An underwater vehicle has two free-flooding hulls, 310 mm across. This part covers the port-facing half of a hull's tail, and one version must suit both hulls.

Datum: hull axis, x = 0 at the seam with the middle skin, tail toward −x. The halves part on the vertical plane through the axis.

- Flush with the middle skin; 1 mm seam under a 14 mm band clamp.
- Rests on 304 mm discs at x = −10 to 0 and −95 to −75. The aft disc has a pilot for a 4.2 mm tapping screw at x = −85, 70° down from the horizontal.
- On the parting plane, on top, one hull has a 45 mm mast at x = −47, the other a 44 mm wide eye at x = −175.
- Clears a foam cone of radius 138 mm to x = −180, falling to 96 mm at −275.
- Streamlined; drains and vents; takes knocks, no pressure.
- Ten a year.

The skin only guides water and takes knocks, so 3 mm ABS is enough. At ten a year it is vacuum formed over a plug. The half shell stops 1.5 mm short of the parting plane, so it has no undercut and draws straight off; two halves leave a 3 mm gap.

Outside it follows the 310 mm hull for 95 mm, then a 340 mm arc to a tip of 25 mm radius, 375 mm behind the seam. The wall stays about 3 mm clear of the curved part of the foam cone.

Half-round notches of 48 mm in the parting edges, at x = −47 and −175, clear the mast by 1.5 mm and the eye by 2 mm. They are cut through both edges. The upper pair serves whichever hull the skin goes on, and the lower pair drains it. One 4.5 mm hole takes the tapping screw; the band holds the front edge.

The part in CadQuery (millimetres):

```python
"""Port tail skin, lying on its parting plane: +z points to port and +y down."""

from math import acos, cos, pi, radians, sin
import cadquery as cq

CLEAR = {3: 3.4, 4: 4.5, 5: 5.5, 6: 6.6, 8: 9, 16: 16.5}
HULL_R, SKIN, SKIN_GAP, SEAM_GAP = 155, 3, 3, 1
SEAM_AFT = -395
TAIL_BARREL, TAIL_ARC, TAIL_TIP = 95, 340, 25
TAIL_SCREW_ANGLE = 20
LOW_SCREW_ANGLE = 90 - TAIL_SCREW_ANGLE
RING_T = 20
TAIL_RING_X = SEAM_AFT - TAIL_BARREL + RING_T / 2
MAST_X = -442
EYE_X = -570
TAIL_NOTCH = 48


def tail_body(inset, start):
    """Barrel, arc and round tip of the tail, inset from the outside, turned about x."""
    arc, tip, centre = TAIL_ARC - inset, TAIL_TIP - inset, HULL_R - TAIL_ARC
    slope = acos(-centre / (TAIL_ARC - TAIL_TIP))
    tip_x = -TAIL_BARREL - (TAIL_ARC - TAIL_TIP) * sin(slope)
    tip_mid = (slope + pi / 2) / 2
    return (
        cq.Workplane("XY")
        .moveTo(start, 0)
        .lineTo(start, HULL_R - inset)
        .lineTo(-TAIL_BARREL, HULL_R - inset)
        .threePointArc(
            (-TAIL_BARREL - arc * sin(slope / 2), centre + arc * cos(slope / 2)),
            (tip_x - tip * sin(slope), tip * cos(slope)),
        )
        .threePointArc(
            (tip_x - tip * sin(tip_mid), tip * cos(tip_mid)),
            (tip_x - tip, 0),
        )
        .close()
        .revolve(360, (0, 0, 0), (1, 0, 0))
    )


def half_shell(body, start):
    port_side = (
        cq.Workplane("XY", origin=(0, 0, SKIN_GAP / 2))
        .rect(6 * HULL_R, 6 * HULL_R)
        .extrude(2 * HULL_R)
    )
    return body(0, start).cut(body(SKIN, start)).intersect(port_side)


def from_crown(angle):
    return cq.Vector(0, sin(radians(angle)), cos(radians(angle)))


def skin_screw_hole(x, angle):
    normal = from_crown(angle)
    origin = cq.Vector(x, 0, 0) + normal * (HULL_R + 1)
    return (
        cq.Workplane(cq.Plane(origin, (1, 0, 0), normal))
        .circle(CLEAR[4] / 2)
        .extrude(-3 * SKIN)
    )


def tail_skin(side):
    # the lower pair drains the hull
    notches = (
        cq.Workplane("XZ")
        .pushPoints([(x - SEAM_AFT, 0) for x in (MAST_X, EYE_X)])
        .circle(TAIL_NOTCH / 2)
        .extrude(HULL_R + 1, both=True)
    )
    return (
        half_shell(tail_body, -SEAM_GAP / 2)
        .cut(skin_screw_hole(TAIL_RING_X - SEAM_AFT, side * LOW_SCREW_ANGLE))
        .cut(notches)
    )


def make_port_tail_skin():
    return tail_skin(1)


result = make_port_tail_skin()
```
